Design the piece that joins a trailing rear wheel to its swivel on a robotic mower. Heights are from the ground.

- **Wheel:** 70 mm across and 38 mm wide, 39.4 mm over its hub faces. It turns on a 6 mm steel pin, 35 mm up and 20 mm behind the swivel axis.
- **Swivel:** a vertical steel stem, 7.8 mm in diameter, which must be fixed in this piece. Its head, 12 mm across and 2.4 mm high, is underneath. Stem and wheel pin each have a knurl, which raises the steel by 0.3 mm where it is to grip.
- **Bearing face:** the flange of a plain bush, 15 mm across, 88 mm up. It carries the weight.
- **Overhead:** the chassis floor is 95 mm up.

The worst load is 310 N upward on the wheel, when the mower is set down hard on one corner. It turns full circle, in wet grass and grit. 60,000 a year.

A fork with two legs holds the pin at both ends. It is moulded in PA6-GF30, which is stiff enough for thin legs and doesn't rust.

Legs and crown are 3.5 mm thick. The gap is just over 40 mm at the pin, so each hub face has about 0.4 mm. The crown's underside is 73 mm up, 3 mm above the wheel, and the stem's head fits there because the wheel falls away ahead of its own axis. A neck 14.5 mm across rises from the crown to the bush's flange at 88 mm and gives the stem 15 mm of grip.

The crown is the weak section. Each leg brings 155 N, 14 mm outside the neck: 155 x 14 / 66 = 33 MPa of bending. The trail adds a twist of 155 x 17 / 132 = 20 MPa. Together that is about 48 MPa, which this material bears.

The holes for stem and pin are 0.055 mm under the steel, for a press fit. The legs slant back from crown to pin to give the 20 mm trail. They lean slightly outward going down, so the core draws out from below.

The model, in CadQuery:

```python
"""Caster fork. Built about the swivel's axis; the wheel trails toward +x."""

import math
import cadquery as cq

GRIP = 0.055  # of a pin in a moulded hole, before its knurl raises it by 0.3
CASTER_R = 35
CASTER_W = 38
TRAIL = 20
FORK_Z = 73
TOWER_Z = 89
STEM_D = 7.8
CASTER_PIN_D = 6


def tan(degrees):
    return math.tan(math.radians(degrees))


def peg(d, root, tip, draft=0.7):
    """A boss: d across at its tip, wider toward its root."""
    return (
        cq.Workplane("XZ")
        .polyline([(0, root), (d / 2 + abs(tip - root) * tan(draft), root), (d / 2, tip), (0, tip)])
        .close()
        .revolve(360, (0, 0, 0), (0, 1, 0))
    )


FORK_Y = CASTER_W / 2 + 1
FORK_SIDE = [(-12.85, FORK_Z + 9), (-13, FORK_Z - 4), (TRAIL - 6, CASTER_R - 9), (TRAIL + 10, CASTER_R - 9), (TRAIL - 2, FORK_Z + 9)]


def fork_front(w):
    foot, shoulder, top = FORK_Y + 3.9 - w, FORK_Y + 3.2 - w, FORK_Z + 3.5 - w
    return (
        cq.Workplane("YZ", origin=(-40, 0, 0))
        .polyline([(foot, 10), (shoulder, top), (-shoulder, top), (-foot, 10)])
        .close()
        .extrude(100)
        .edges("|X and >Z")
        .fillet(9 - w)
    )


def fork_hole():
    return cq.Workplane("XZ", origin=(TRAIL, 30, CASTER_R)).circle((CASTER_PIN_D - GRIP) / 2).extrude(60)


fork = (
    cq.Workplane("XZ", origin=(0, 40, 0))
    .polyline(FORK_SIDE)
    .close()
    .extrude(80)
    .edges("|Y and <X")
    .fillet(6)
    .edges("|Y and <Z")
    .fillet(7)
)
stem_hole = cq.Workplane("XY", origin=(0, 0, FORK_Z - 1)).circle((STEM_D - GRIP) / 2).extrude(TOWER_Z - FORK_Z + 1)

result = (
    fork.intersect(fork_front(0))
    .cut(fork_front(3.5))
    .union(peg(14.5, FORK_Z + 1, TOWER_Z - 1))
    .cut(stem_hole)
    .cut(fork_hole())
)
```
